A rack of blood tubes turns upside down between two supports. This is the front one, which the user sees and wipes.

Datum: the deck, in the middle of the support's front; y back, z up. The rack's axis lies at z 82. An 8 mm stub carries a ball bearing, 22 mm outside and 7 mm wide, whose rear face is at y 35; the stub ends at y 25. The rack itself begins at y 39 and sweeps everything behind that. The rear support fixes the rack lengthwise, so up to 0.5 mm of length error must be taken up here. The bearing is already on the stub when this part is slid over it.

M5 screws come up through the deck at x ±55, y 23, reaching 12 mm. Width available: x ±78. Load at the bearing: 80 N. Blood can splash. We need 150 a year.

The bearing must slide in this part, both at assembly and to take up length errors. Its seat is bored to 22.02 mm, 8 mm deep for the 7 mm ring, which gives 1 mm of float, with a chamfer to lead it in. A 17 mm bore behind it leaves 3 mm beyond the stub's end.

I mill the block from 6061 plate and paint it. It is 154 mm wide, 35 mm deep and 100 mm high, with edges raised by 3 mm at both sides. Left solid it would weigh about 1.5 kg, so two pockets from behind take out some 0.55 kg. They leave a closed 6 mm front, which wipes clean, and a 36 mm rib in the middle, with 7 mm of metal on each side of the bearing.

The lowest 22 mm stay solid for the M5 threads, 14 mm deep. Against sections like these, 80 N is very little. The pockets' corners have 8.5 mm radii, so a stout cutter clears them.

The part in build123d (millimetres):

```python
"""Cradle block."""

import itertools
from build123d import *

DOWN = (0, 0, -1)
BACK = (0, 1, 0)
PITCH = {3: 0.5, 4: 0.7, 5: 0.8, 6: 1.0, 8: 1.25}


def grid(xs, ys, zs):
    """Every point with one of the given x, y and z."""
    return list(itertools.product(*(v if isinstance(v, (tuple, list)) else (v,) for v in (xs, ys, zs))))


def pair(half, middle=0):
    return (middle - half, middle + half)


def place(point, z_dir, x_dir=None):
    return Location(Plane(point, x_dir=x_dir, z_dir=z_dir))


def seats(points, way, unit=Location()):
    """A place on each point of a face that looks that way."""
    return [unit * place(p, way) for p in points]


SEAT_D = 22
CRADLE_W = 154
AXIS_H = 82
BLOCK_T, BLOCK_H, CHEEK = 35, 100, (7, 3)
FREE_SEAT_D, FREE_SEAT_L = SEAT_D + 0.02, 8  # the front bearing's outer ring slides in this seat, and has 1 mm to float
BLOCK_SCREWS = grid(pair(55), 23, 0)


def holes(points, way, d, depth):
    """Holes into the face that looks that way."""
    with Locations(*seats(points, way)):
        Cylinder(d / 2, depth, align=(Align.CENTER, Align.CENTER, Align.MAX), mode=Mode.SUBTRACT)


def tapped(points, way, m, depth):
    """Blind threads; the drill goes three pitches further."""
    holes(points, way, m, depth)
    holes(points, way, m - PITCH[m], depth + 3 * PITCH[m])


def cones(points, way, mouth, root, depth):
    with Locations(*seats(points, way)):
        Cone(root / 2, mouth / 2, depth, align=(Align.CENTER, Align.CENTER, Align.MAX), mode=Mode.SUBTRACT)


def pad(plane, u, v, height, radius, mode=Mode.ADD, taper=0):
    """A rounded rectangle between two u and two v of the plane, extruded along its normal."""
    with BuildSketch(plane) as outline:
        with Locations((sum(u) / 2, sum(v) / 2)):
            RectangleRounded(abs(u[1] - u[0]), abs(v[1] - v[0]), radius)
    extrude(outline.sketch, height, mode=mode, taper=taper)


def pocket(plane, u, v, height, radius):
    pad(plane, u, v, height, radius, Mode.SUBTRACT)


def prism(plane, corners, height, radius=0, mode=Mode.ADD):
    """A polygon with rounded corners, extruded along the plane's normal."""
    with BuildSketch(plane) as outline:
        Polygon(*corners, align=None)
        if radius:
            fillet(outline.vertices(), radius)
    extrude(outline.sketch, height, dir=plane.z_dir, mode=mode)


def facing_front(y):
    """A plane with u = x and v = z; its normal points to the front."""
    return Plane.XZ.offset(-y)


half, (cheek, proud) = CRADLE_W / 2, CHEEK
with BuildPart() as end:
    prism(Plane.XZ, [(-half, 0), (half, 0), (half, BLOCK_H + proud), (half - cheek + proud, BLOCK_H + proud), (half - cheek - proud, BLOCK_H),
                     (cheek + proud - half, BLOCK_H), (cheek - proud - half, BLOCK_H + proud), (-half, BLOCK_H + proud)], -BLOCK_T)
    fillet(end.edges().filter_by(Axis.Y).group_by(Axis.Z)[1], 8.5)
    fillet(end.edges().filter_by(Axis.Y).group_by(Axis.Z)[-1], 1.5)
    for side in (-1, 1):
        pocket(facing_front(BLOCK_T), (side * 18, side * (half - 8)), (22, BLOCK_H - 8), BLOCK_T - 6, 8.5)
    holes([(0, BLOCK_T, AXIS_H)], BACK, FREE_SEAT_D, FREE_SEAT_L)
    cones([(0, BLOCK_T, AXIS_H)], BACK, FREE_SEAT_D + 1, FREE_SEAT_D, 0.5)
    holes([(0, BLOCK_T, AXIS_H)], BACK, 17, 13)
    tapped(BLOCK_SCREWS, DOWN, 5, 14)

result = end.part
```
